An oil-filled bevel gear housing on a tow tractor needs its open side closed, and the same part must carry the end bearing of the wheel's axle. Distances run along that axle from the tyre's middle. The housing's face is at 138 mm, with a 160 mm bore 14 deep and eight M6 threads on a 175 circle. The bearing's outer ring, 72 across and 15 wide, has its back at 114 and a 0.5 mm shim behind it; nothing else may touch its cage inside diameter 62. A bolt head on the shaft turns as far out as 127.2. An upright pinion at 102 comes down to 53 above the axle. The bearing brings about 5 kN radially at peak. The floor is 115 below the axle, and the oil is drained here, through a hole that an M12 × 1.5 plug closes. Yearly need: 120.

Every surface that matters is round about one axis, so I turn it from continuously cast iron bar; 120 a year need no pattern.

A 159.9 mm spigot centres it in the housing and carries a groove for an O-ring, 155 × 3. From it a sleeve reaches in to 100 mm and holds the outer ring in a 72.02 mm bore, so the ring slides in by hand. The sleeve is 90 mm outside: 9 mm of wall, and 8 mm short of the pinion.

Behind the shim the bore narrows to 62, clear of the cage, and runs to 131 mm. That leaves almost 4 mm in front of the turning bolt head and 17 mm of solid floor.

The 10 mm flange is 190 across and stays 20 mm off the ground. It has eight screw holes and two M6 jacking threads to push the spigot out. An M12 × 1.5 drain hole lies 60 mm below the axle.

The part in build123d (millimetres):

```python
"""Side cover. z runs along the axle from the tyre's middle, and x points up."""

import math
from build123d import *

BEARING_30207 = (35, 72, 18.25, 17, 15)  # bore, outside, width in all, of the inner and of the outer ring
CAGE_ROOM = (44, 62, 3)  # DIN 5418, for the 30207: what bears on the inner ring stays within the first diameter, and what bears on the outer ring stays outside the second, this far behind it
TIGHT = 0.02
BEARING_SHIM = 0.5
BORE_32, BORE_52, BORE_62, BORE_72 = (d + TIGHT for d in (32, 52, 62, 72))  # H7: the gearbox's outer rings stand still, and slide in by hand
CASE_FACE_Y = 138
FAR_CUP_Y = 114
COVER_ROOM_Y = FAR_CUP_Y + 17  # floor of the side cover's recess for the inner washer and its bolt
CASE_R, CASE_MOUTH, CASE_SCREWS, SIDE_COVER_T = 96, 160, 175, 10
CLEAR = {3: 3.4, 4: 4.5, 5: 5.5, 6: 6.6, 8: 9, 10: 11, 12: 13.5}
UP = (0, 0, 1)
DOWN = (0, 0, -1)
BASE = (Align.CENTER, Align.CENTER, Align.MIN)
CUT = Mode.SUBTRACT


def polar(radius, angle, about=(0, 0)):
    return about[0] + radius * math.cos(math.radians(angle)), about[1] + radius * math.sin(math.radians(angle))


def ring(diameter, count, start=0):
    return [polar(diameter / 2, start + 360 * k / count) for k in range(count)]


def level(points, z):
    return [(x, y, z) for x, y in points]


def boss(d, points, length, way=UP, mode=Mode.ADD):
    with Locations(*[Plane(p, z_dir=way).location for p in points]):
        Cylinder(d / 2, length, align=BASE, mode=mode)


def drill(d, points, depth, way=DOWN):
    boss(d, points, depth, way, CUT)


def section(points):
    """A half section for revolving about z, from (diameter, z) corners."""
    return Plane.XZ * Face(Wire.make_polygon([(d / 2, z) for d, z in points]))


def steps(start, rows):
    """Corners of a stepped outline, from rows of (diameter, z at which it ends)."""
    ends = [start, *(z for _, z in rows)]
    return [(d, z) for (d, end), begin in zip(rows, ends) for z in (begin, end)]


def lead_in(part, size, *rims):
    """Chamfers the round edges at these (diameter, z), or (diameter, x, y, z) off the axis."""
    circles = part.edges().filter_by(GeomType.CIRCLE)
    chamfer([e for e in circles if any(abs(2 * e.radius - d) < 0.001 and (e.arc_center - Vector([0, 0, *centre][-3:])).length < 0.001 for d, *centre in rims)], size)


DRAIN_AT = (-60, 0)
O_RING = (155, 3, CASE_FACE_Y - 6)  # bore, cord, middle

outer, spigot, inner = CASE_FACE_Y + SIDE_COVER_T, CASE_MOUTH - 0.1, FAR_CUP_Y - BEARING_30207[4] + 1
with BuildPart() as cover:
    outside = steps(inner, [(90, CASE_FACE_Y - 12), (spigot, O_RING[2] - 2), (O_RING[0] + 0.2, O_RING[2] + 2), (spigot, CASE_FACE_Y), (2 * CASE_R - 2, outer)])
    bore = steps(COVER_ROOM_Y, [(CAGE_ROOM[1], FAR_CUP_Y + BEARING_SHIM), (BORE_72, inner)])
    revolve(section([*outside, (0, outer), (0, COVER_ROOM_Y), *bore]), Axis.Z)
    lead_in(cover, 1, (spigot, CASE_FACE_Y - 12), (BORE_72, inner), (2 * CASE_R - 2, outer))
    drill(CLEAR[6], level(ring(CASE_SCREWS, 8, 22.5), outer), SIDE_COVER_T)
    drill(6, level(ring(CASE_SCREWS, 2), outer), SIDE_COVER_T)  # jacking threads
    drill(12, [(*DRAIN_AT, outer)], SIDE_COVER_T + 12)

result = cover.part
```
